Where a 30 mm cable harness leaves its saddle on a robot's elbow, it can ride up as the joint folds. Something must keep it down over the next stretch.

Taking the saddle's upper screw as datum, with x forward along the harness, mm:
- The seat is one flat plane, partly the saddle's own 2 mm foot and partly a machined pad. The M6 saddle screw is at (0, 0); a second M6 thread is 27 above it.
- The harness runs forward with its axis 35 below the datum and 16 out from the seat, then bends downward. From x 94 on it wears a 42 mm cover, and it reaches about x 135 before it turns back.
- It needs guarding from x -16 to about x 115.
- The loop weighs about 1 kg and whips: allow 50 N upward.
- No edge may cut the sleeve.

4,000 a year, in dust and splash.

The harness needs a smooth roof, not another clamp, since it must still move a little. A single piece of 2 mm DC01 sheet, laser-cut and bent once, gives both the roof and its fixing.

The flat part lies on the seat under both screws. Two screws, 27 mm apart, keep it from turning when the harness pushes up at the far end. It shares the saddle's upper screw, so only one extra thread is needed.

The lip stands out along the lower edge for 134 mm. Its underside is 7 mm above the harness, and it reaches 32 mm out from the seat, just past the harness's outer side at 31. Along the lip the harness meets a flat face and not a cut edge, and the lip's outer corners are rounded 4 mm. The 42 mm cover stands about 5 mm past the lip's outer edge, but its crown still meets the flat face.

The lip's front end is at x 118, but the harness runs on to about x 135, and when it whips up it rubs on that end. A square laser-cut edge there could cut the sleeve, so the lower edge is rounded to 1 mm, half the sheet's thickness. The rounding runs on round the whole rim of that face, across the ends of the bend too, and is done on the flat blank before bending and coating.

Away from the screws the flat part tapers to 13 mm, enough to stiffen the lip there. Powder coat keeps rust off.

The part in OpenSCAD (millimetres):

```openscad
// Harness lip. x is forward and y up, with the saddle's upper screw at (212, 230).
// The flat part lies on the seat with its face at z = 2, and the lip stands out toward -z.

$fn = 96;
eps = 0.01;

HARNESS_ROUND = 1;  // where the harness rubs on the lip's front end
CLEAR = 6.6;        // for M6

SADDLE_PITCH = 70;
ELBOW_SADDLE_AT = [212, 195];
LIP_SCREW_AT = [ELBOW_SADDLE_AT[0], 257];

t = 2;         // sheet thickness, and the bend's inner radius
length = 28;   // of the flap, beyond the bend
back = 196;
front = 330;
root = 221;    // where the bend begins

// Corners (x, y, radius), beginning with the two at the bend
sheet_corners = [[back, root, 0], [front, root, 0], [front, 234, 4], [240, 266, 6], [back, 266, 4]];
flap_corners = [[front, -t, 0], [back, -t, 0], [back, -t - length, 4], [front, -t - length, 4]];
holes = [ELBOW_SADDLE_AT + [0, SADDLE_PITCH / 2], LIP_SCREW_AT];

function flat(corner) = [corner[0], corner[1]];
function unit(v) = v / norm(v);

// The centre of the arc that rounds a corner
function arc_centre(before, corner, after) =
    let (here = flat(corner),
         to_before = unit(flat(before) - here),
         to_after = unit(flat(after) - here))
    here + (to_before + to_after) * corner[2] / abs(cross(to_before, to_after));

// The sheet's section along the bend, x through the thickness and y across
module section() {
    hull() {
        translate([0, back])
            square([t - HARNESS_ROUND, front - back]);
        for (y = [back + HARNESS_ROUND, front - HARNESS_ROUND])
            translate([t - HARNESS_ROUND, y])
                circle(HARNESS_ROUND);
    }
}

// A disc with its upper rim rounded
module rounded_disc(radius) {
    rotate_extrude()
        hull() {
            square([radius, t - HARNESS_ROUND]);
            square([radius - HARNESS_ROUND, t]);
            translate([radius - HARNESS_ROUND, t - HARNESS_ROUND])
                circle(HARNESS_ROUND);
        }
}

// A flat piece of the sheet, rounded along its upper rim except at the bend
module leaf(corners) {
    n = len(corners);
    hull() {
        translate([0, corners[0][1], 0])
            rotate([-90, -90, 0])
                linear_extrude(height = 2 * eps, center = true)
                    section();
        for (i = [2 : n - 1])
            translate(arc_centre(corners[i - 1], corners[i], corners[(i + 1) % n]))
                rounded_disc(corners[i][2]);
    }
}

// A quarter of a ring about the hinge
module bend() {
    intersection() {
        translate([0, root, -t])
            rotate([90, 0, 90])
                rotate_extrude()
                    translate([t, 0])
                        section();
        translate([back - eps, root - 2 * t - eps, -t])
            cube([front - back + 2 * eps, 2 * t + eps, 2 * t + eps]);
    }
}

// From the lip's lower front edge the rounding runs on round the whole rim, as each corner flows into the next
difference() {
    union() {
        leaf(sheet_corners);
        bend();
        translate([0, root - t, 0])
            rotate([90, 0, 0])
                leaf(flap_corners);
    }
    for (at = holes)
        translate([at[0], at[1], -eps])
            cylinder(d = CLEAR, h = t + 2 * eps);
}
```
